This end piece carries a stepper motor on its mount and holds the front bearing; with z = 0 at the mounting face and +z into the motor, it needs a NEMA 23 face (56 mm square, M4 screws on a 47.14 mm square with 7 mm heads behind the flange, pilot 38.1 mm by 1.5 mm forward) and a seat for a 22 × 7 mm bearing from z = 3 to 10. The stator stack starts at z = 10 with a 32.5 mm bore, in which a rotor starting at z = 11.7 runs with a 0.07 mm gap; four M3 tie screws on 47.14 × 31.3 mm enter from the front, and winding ends with their insulator fill an octagonal ring, 35 to 49 mm across flats, forward to z = 3.3. The 6.35 mm shaft passes out in front and loads the bearing with 110 N; 3,000 a year, plus an unbraked version.

The 0.07 mm gap decides this part. Screws in 3.4 mm holes could sit 0.2 mm off, so a turned register of 32.48 mm, 1.3 mm high, enters the stator bore and stops 0.4 mm short of the rotor. The bearing seat is turned from the same side, true to that register.

Most of the rest can be as cast. Die-cast A380 gives the flange, the ring-shaped coil room and the bearing boss in one shot, and the unbraked version shares the die. The outside has 1.5° of draft and the room 3°. Its floor at z = 2.5 leaves 0.8 mm to the insulator.

The flange is 5 mm thick. Behind it the corners are relieved to 39 mm across, which puts the wall about 4 mm from each mounting hole's centre and clears a head of 3.5 mm radius. The pilot is turned to size, and the tie-screw holes are countersunk so that no screw head stands above the mounting face.

CAD program (FreeCAD, mm):

```python
"""Front bell."""

import math
import FreeCAD as App
import Part
from FreeCAD import Vector

FRAME, FLANGE_T, FLANGE_R = 56, 5, 4.5
MOUNT_PITCH, MOUNT_D = 47.14, 4.5
PILOT_D, PILOT_H = 38.1, 1.5
PILOT_GROOVE_D, PILOT_GROOVE_DEPTH = 41.4, 0.4
RECESS_IN, RECESS_OUT, RECESS_DEPTH, RECESS_RIB = 11.3, 15.8, 0.6, 4
OPENING_D, LOBE_W, LOBE_TIP = 8, 3.4, 5.2
RELIEF_SPAN, RELIEF_R, SHOULDER_R = 39, 4, 3
TIE_PITCH = (MOUNT_PITCH, 31.3)
FRONT_BELL_L = 10
M3_CLEAR = 3.4
M3_SINK = 6.5
BORE_D = 32.5
POLES = 8
BEARING_D = 22
BEARING_W = 7
FRONT_BEARING_AT = FRONT_BELL_L - BEARING_W
LEAD_IN = 0.3
STOCK, DRAFT_OUT, DRAFT_IN, CAST_R = 0.5, 1.5, 3, 0.8
ROOM = 25
ROOM_R = 2
FRONT_FLOOR = 2.5
REGISTER_D, REGISTER_H, REGISTER_UNDERCUT = BORE_D - 0.02, 1.3, 0.3  # enters the stator's bore
BOSS_D, CORED_SEAT_D = 33.3, 21.4  # as cast
FRONT_RELIEF_D, FRONT_RELIEF_AT = 18.5, 1.2
Z = Vector(0, 0, 1)


def slope(angle):
    return math.tan(math.radians(angle))


def arc(centre, start, end):
    """The short arc round centre from start to end."""
    radius = (start - centre).Length
    middle = centre + ((start - centre) + (end - centre)).normalize() * radius
    return Part.Arc(start, middle, end).toShape()


def rounded_polygon(points, radii):
    """A closed wire through the points, each corner rounded to its radius (0 keeps it sharp)."""
    corners = []
    for i, (point, radius) in enumerate(zip(points, radii)):
        if not radius:
            corners.append((point, None, point))
            continue
        back = (points[i - 1] - point).normalize()
        ahead = (points[(i + 1) % len(points)] - point).normalize()
        half = back.getAngle(ahead) / 2
        run = radius / math.tan(half)
        centre = point + (back + ahead).normalize() * (radius / math.sin(half))
        corners.append((point + back * run, centre, point + ahead * run))
    edges = []
    for i, (start, centre, end) in enumerate(corners):
        if centre is not None:
            edges.append(arc(centre, start, end))
        edges.append(Part.LineSegment(end, corners[(i + 1) % len(corners)][0]).toShape())
    return Part.Wire(edges)


def loft(lower, upper):
    return Part.makeLoft([lower, upper], True, True)


def turned(points, rounded=None):
    """A round piece, from the (radius, z) points of its half section; the one named as rounded gets a casting radius."""
    section = rounded_polygon([Vector(r, 0, z) for r, z in points], [CAST_R if p == rounded else 0 for p in points])
    return Part.Face(section).revolve(Vector(0, 0, 0), Z, 360)


def rounded_rectangle(length, width, radius, z):
    x, y = length / 2, width / 2
    return rounded_polygon([Vector(x, y, z), Vector(-x, y, z), Vector(-x, -y, z), Vector(x, -y, z)], [radius] * 4)


def frame_outline(z, inset=0.0):
    """The motor's section: a square whose corners are relieved for the mounting screws."""
    a, s = FRAME / 2 - inset, RELIEF_SPAN / 2 - inset
    points = [(a, s), (s, s), (s, a), (-s, a), (-s, s), (-a, s),
              (-a, -s), (-s, -s), (-s, -a), (s, -a), (s, -s), (a, -s)]
    return rounded_polygon([Vector(x, y, z) for x, y in points],
                           [SHOULDER_R - inset, RELIEF_R + inset, SHOULDER_R - inset] * 4)


def octagon(apothem, corner, z):
    radius = apothem / math.cos(math.pi / POLES)
    angles = [(2 * i + 1) * math.pi / POLES for i in range(POLES)]
    return rounded_polygon([Vector(radius * math.cos(a), radius * math.sin(a), z) for a in angles], [corner] * POLES)


def bell_blank(length):
    """The outside of a bell as cast, drafted from the parting line at its outer face."""
    inset = (length + 2 * STOCK) * slope(DRAFT_OUT)
    return loft(frame_outline(-STOCK), frame_outline(length + STOCK, inset))


def coil_room(length, floor):
    """The ring-shaped room in a bell, between its wall and its bearing boss."""
    top, tip = length + STOCK, length + REGISTER_H + STOCK
    inset = (top - floor) * slope(DRAFT_IN)
    room = loft(octagon(ROOM - inset, ROOM_R - inset, floor), octagon(ROOM, ROOM_R, top))
    room = room.cut(bearing_boss(floor, tip))
    return room.makeFillet(CAST_R, [e for e in room.Edges if e.CenterOfMass.z < floor + 0.01])


def bearing_boss(floor, tip):
    return Part.makeCone(BOSS_D / 2 + (tip - floor) * slope(DRAFT_IN), BOSS_D / 2, tip - floor, Vector(0, 0, floor))


def cored_seat(seat, tip):
    """Half section of the bearing seat as cast, down to its shoulder."""
    return [(0, tip), (CORED_SEAT_D / 2, tip), (CORED_SEAT_D / 2 - (tip - seat - STOCK) * slope(DRAFT_IN), seat + STOCK)]


def machined_side(length, seat):
    """What the lathe takes off the stator side: rim, register and bearing seat."""
    tip, register, bore = length + REGISTER_H, REGISTER_D / 2, BEARING_D / 2
    return turned([(0, seat), (bore, seat), (bore, tip - LEAD_IN), (bore + LEAD_IN, tip), (register - LEAD_IN, tip),
                   (register, tip - LEAD_IN), (register, length - REGISTER_UNDERCUT), (register + 1, length - REGISTER_UNDERCUT),
                   (register + 1, length), (FRAME, length), (FRAME, tip + 1), (0, tip + 1)])


def recess_outline(z, inset=0.0):
    """One of the three recesses between the ribs, centred on the x axis."""
    outer, inner, rib = RECESS_OUT - inset, RECESS_IN + inset, RECESS_RIB / 2 + inset
    along = Vector(math.cos(math.pi / 3), math.sin(math.pi / 3), 0)
    across = Vector(along.y, -along.x, 0)
    level = Vector(0, 0, z)

    def corner(reach, circle):
        """Centre of a corner's radius, and where it meets the circle and the rib."""
        offset = RECESS_RIB / 2 + CAST_R
        run = math.sqrt(reach ** 2 - offset ** 2)
        centre = along * run + across * offset
        return centre + level, centre * (circle / reach) + level, along * run + across * rib + level

    def mirrored(point):
        return Vector(point.x, -point.y, point.z)

    c1, outer_end, rib_out = corner(RECESS_OUT - CAST_R, outer)
    c2, inner_end, rib_in = corner(RECESS_IN + CAST_R, inner)
    return Part.Wire([
        Part.Arc(mirrored(outer_end), Vector(outer, 0, z), outer_end).toShape(),
        arc(c1, outer_end, rib_out),
        Part.LineSegment(rib_out, rib_in).toShape(),
        arc(c2, rib_in, inner_end),
        Part.Arc(inner_end, Vector(inner, 0, z), mirrored(inner_end)).toShape(),
        arc(mirrored(c2), mirrored(inner_end), mirrored(rib_in)),
        Part.LineSegment(mirrored(rib_in), mirrored(rib_out)).toShape(),
        arc(mirrored(c1), mirrored(rib_out), mirrored(outer_end)),
    ])


def lobed_opening():
    """The three-lobed hole round the shaft."""
    height = PILOT_H + FRONT_RELIEF_AT
    inset = height * slope(DRAFT_IN)
    opening = Part.makeCone(OPENING_D / 2, OPENING_D / 2 - inset, height, Vector(0, 0, -PILOT_H))
    lobe = loft(rounded_rectangle(LOBE_TIP, LOBE_W, 0.5, -PILOT_H),
                rounded_rectangle(LOBE_TIP - 2 * inset, LOBE_W - 2 * inset, 0.5 - inset, FRONT_RELIEF_AT))
    lobe = lobe.translated(Vector(LOBE_TIP / 2, 0, 0))
    return opening.multiFuse([lobe.rotated(Vector(0, 0, 0), Z, angle) for angle in (30, 150, 270)]).removeSplitter()


def front_bell_casting():
    tip, pilot = FRONT_BELL_L + REGISTER_H + STOCK, PILOT_D / 2 + 0.3
    inset = (FLANGE_T + STOCK) * slope(DRAFT_OUT)
    bell = loft(rounded_rectangle(FRAME, FRAME, FLANGE_R, -STOCK),
                rounded_rectangle(FRAME - 2 * inset, FRAME - 2 * inset, FLANGE_R - inset, FLANGE_T))
    bell = bell.fuse(bell_blank(FRONT_BELL_L)).removeSplitter()
    bell = bell.cut(coil_room(FRONT_BELL_L, FRONT_FLOOR))
    bell = bell.fuse(bearing_boss(FRONT_FLOOR, tip)).removeSplitter()
    relief = [(FRONT_RELIEF_D / 2, FRONT_BEARING_AT + STOCK), (FRONT_RELIEF_D / 2 - 0.2, FRONT_RELIEF_AT), (0, FRONT_RELIEF_AT)]
    bell = bell.cut(turned([*cored_seat(FRONT_BEARING_AT, tip), *relief], relief[1]))
    # the pilot, in a shallow run-out groove
    bell = bell.cut(Part.makeCone(PILOT_GROOVE_D / 2 + 0.2, PILOT_GROOVE_D / 2 - 0.2, STOCK + PILOT_GROOVE_DEPTH,
                                  Vector(0, 0, -STOCK)))
    bell = bell.fuse(Part.makeCone(pilot, pilot + 0.1, PILOT_H + PILOT_GROOVE_DEPTH, Vector(0, 0, -PILOT_H))).removeSplitter()
    recess = loft(recess_outline(-PILOT_H), recess_outline(RECESS_DEPTH - PILOT_H, RECESS_DEPTH * slope(5)))
    for angle in (30, 150, 270):
        bell = bell.cut(recess.rotated(Vector(0, 0, 0), Z, angle))
    return bell.cut(lobed_opening())


pilot = PILOT_D / 2
bell = front_bell_casting()
bell = bell.cut(machined_side(FRONT_BELL_L, FRONT_BEARING_AT))
bell = bell.cut(turned([(pilot - LEAD_IN, -PILOT_H), (pilot, LEAD_IN - PILOT_H), (pilot, 0), (FRAME, 0), (FRAME, -PILOT_H)]))
for i in (-1, 1):
    for j in (-1, 1):
        mount = Vector(i * MOUNT_PITCH / 2, j * MOUNT_PITCH / 2, 0)
        bell = bell.cut(Part.makeCylinder(MOUNT_D / 2, FLANGE_T + 1, mount))
        tie = Vector(i * TIE_PITCH[0] / 2, j * TIE_PITCH[1] / 2, 0)
        bell = bell.cut(Part.makeCylinder(M3_CLEAR / 2, FRONT_BELL_L + 1, tie))
        bell = bell.cut(Part.makeCone(M3_SINK / 2, 0, M3_SINK / 2, tie))

result = bell.removeSplitter()
Part.show(result)
```
